Job of the part: hold an air cylinder level above the bed of a welding fixture, so that it pushes a tank sideways.

- Below is a steel foot, 56 mm wide across the push. Its top lies 61 mm under the rod's axis.
- The cylinder is 52 mm square, with four M6 threads on a 40 mm square in its front face. Its 16 mm rod points at the tank, and its body lies over the foot.
- The cylinder pushes back with up to 2,150 N when it is locked and the tank leans on it.
- Under that force, the rod's axis may shift by no more than 0.3 mm.
- The fixture turns right over and is exposed to spatter.
- 160 a year are needed.

The cylinder pushes back 61 mm above the foot, so the part is a short cantilever. A flat plate of S235, laser-cut and welded to the foot, does the job without a bracket behind it, where the cylinder lies.

At the foot the plate is 56 x 10 mm. The stress there is 2,150 × 61 / (56 × 10² / 6) = 140 MPa, and the plate's bending shifts the axis by about 0.17 mm. An 8 mm plate would see 220 MPa, too close to the 235 MPa yield stress.

The plate widens from 56 mm at the foot to 64 mm at the cylinder, which leaves steel outside the four 6.6 mm screw holes. The rod passes a 20 mm hole with 2 mm clear all round. The top corners are rounded to 8 mm.

The part in build123d (millimetres):

```python
"""Clamp upright."""

from collections import namedtuple
from functools import cache
from build123d import *

CLEAR = {3: 3.4, 4: 4.5, 5: 5.5, 6: 6.6, 8: 9, 10: 11, 12: 13.5, 16: 18}
FRAME_TOP = 25
BED_T = 12
BED_TOP = FRAME_TOP + BED_T
POST_FOOT = (120, 56, 10)
CLAMP_PLATE_T = 10
Pusher = namedtuple("Pusher", "bore side rod square screw length lock")
SIDE_PUSHER = Pusher(40, 52, 16, 40, 6, 130, 40)
SIDE_PUSH_Z = 108
DOWN = (Align.CENTER, Align.CENTER, Align.MAX)


def square_of(face, side):
    return [face * Pos(u * side / 2, v * side / 2) for u in (-1, 1) for v in (-1, 1)]


def drill(places, d, depth):
    with Locations(*places):
        Cylinder(d / 2, depth, align=DOWN, mode=Mode.SUBTRACT)


def symmetric(corners, corner, r):
    """An outline from its right half, with a radius at that one of its corners."""
    face, (x, y) = Face(Wire.make_polygon(corners + [(-x, y) for x, y in corners[::-1]])), corners[corner]
    return face.fillet_2d(r, [face.vertices().sort_by_distance((side * x, y, 0))[0] for side in (-1, 1)])


def pad(face, place, height, mode=Mode.ADD, taper=0):
    """Extrudes a flat outline from a place, along its z."""
    upright = face if face.normal_at().Z * height > 0 else -face
    extrude(upright.moved(place), abs(height), taper=taper, mode=mode)


SIDE_POST_Z = BED_TOP + POST_FOOT[2]


@cache
def make_clamp_upright():
    """Welded on the steel foot, with the cylinder behind it at the origin; y is up."""
    top, drop, width = Pos(0, 0, CLAMP_PLATE_T), SIDE_PUSH_Z - SIDE_POST_Z, POST_FOOT[1]
    with BuildPart() as plate:
        pad(symmetric([(width / 2, -drop), (width / 2 + 4, -30), (width / 2 + 4, 32)], 2, 8), Location(), CLAMP_PLATE_T)
        drill([top], SIDE_PUSHER.rod + 4, CLAMP_PLATE_T)
        drill(square_of(top, SIDE_PUSHER.square), CLEAR[SIDE_PUSHER.screw], CLAMP_PLATE_T)
    return plate.part


result = make_clamp_upright()
```
